A stub aerial for live video has to stand out from one of a drone's landing legs, clear of the body. Design its holder.

The leg is an anodised aluminium tube, 15.875 mm outside, and at this place it is bent to a 400 mm radius. Take the tube's axis as z and let the aerial point along +x, away from the bend's centre. The aerial is 16 mm across, 38 mm long and weighs 8 g. Its stem, 6.34 mm across and 6.5 mm long, is glued in. Its lead leaves the side of the aerial, not the stem.

The leg flexes in landings and must not be drilled or notched. The holder lives in rain and vibration. One per aircraft, 150 a year.

The leg is a spring, so a hole in it would start a crack. The holder is therefore a saddle, bonded to the tube's outer side. It wraps half the tube with a 2 mm wall and goes on from the side, with no need to take the leg out.

It is only 12 mm long. Over that length a 400 mm bend departs from straight by 0.05 mm, so a straight bore with 0.1 mm of glue space fits the curve.

A 12 mm square boss reaches to x = 18. Its 6.5 mm hole is 7 mm deep, takes the whole stem and still leaves 3 mm of plastic before the leg. The aerial's base then seats on the boss's face.

With an 8 g load, strength hardly matters. PA12 resists weather, and printing 150 a year avoids a mould for such a small piece.

The part in build123d (millimetres):

```python
"""Aerial clip. A saddle, bonded to a leg. The leg runs along z; the video aerial stands on its +x side."""

from build123d import *

AERIAL_HOLE = 6.5
GEAR_D = 15.875
CLIP_W = 12
CLIP_WALL = 2
CLIP_BOSS = 18

bore = GEAR_D / 2 + 0.1
with BuildPart() as clip:
    with BuildSketch():
        Circle(bore + CLIP_WALL)
        Rectangle(CLIP_BOSS, CLIP_W, align=(Align.MIN, Align.CENTER))
        Circle(bore, mode=Mode.SUBTRACT)
        split(bisect_by=Plane.YZ)
    extrude(amount=CLIP_W / 2, both=True)
    with Locations(Location((CLIP_BOSS, 0, 0), (0, 90, 0))):
        Hole(AERIAL_HOLE / 2, 7)

result = clip.part
```
